- Lets the user clamp a vacuum gauge to the side of a pump body, close to its inlet.
- Body: steel, 550 mm outside, 5 mm wall, with a 28.2 mm radial hole. The port's end lies 1 mm inside the inner wall.
- Gauge side: KF25, 40 mm across, recess 26.2 mm for the centring ring, 15° clamp taper.
- Cooling tubes stand 12.8 mm off the body. The clamp needs 30 mm free behind the flange.
- The face must stay inside the inlet flange's rim, 349 mm from the pump's axis.
- High vacuum inside; helium tight.
- 60 a year.

The sealing face stays unpainted and gets handled at every gauge change, so I make the port in stainless 304. It is turned in one piece, which leaves the joint to the body as the only weld.

The neck is 28 mm across, 0.2 mm under its hole. A 24 mm bore keeps the way to the gauge wide and leaves a 2 mm wall, ample for one bar on so small a tube. It also leaves a 1.1 mm shoulder under the 2.5 mm deep recess, where the centring ring sits.

Length is a matter of clamp room. At 70 mm the face lies 339 mm from the pump's axis, 10 mm inside the flange's rim. That leaves about 47 mm between the cooling tubes and the start of the clamp taper.

The part in CadQuery (millimetres):

```python
"""Gauge port."""

from math import radians, tan
import cadquery as cq

GAUGE_D = 28
GAUGE_L = 70
GAUGE_BORE = 24
KF_RECESS = (26.2, 2.5)
GAUGE = [(GAUGE_D / 2, 0), (GAUGE_D / 2, GAUGE_L - 3 - 6 * tan(radians(15))), (20, GAUGE_L - 3), (20, GAUGE_L)]  # KF25 flange

result = (
    cq.Workplane("XZ")
    .polyline([(0, 0), *GAUGE, (0, GAUGE_L)])
    .close()
    .revolve(360, (0, 0), (0, 1))
    .faces(">Z")
    .workplane(origin=(0, 0, GAUGE_L))
    .cboreHole(GAUGE_BORE, *KF_RECESS)
)
```
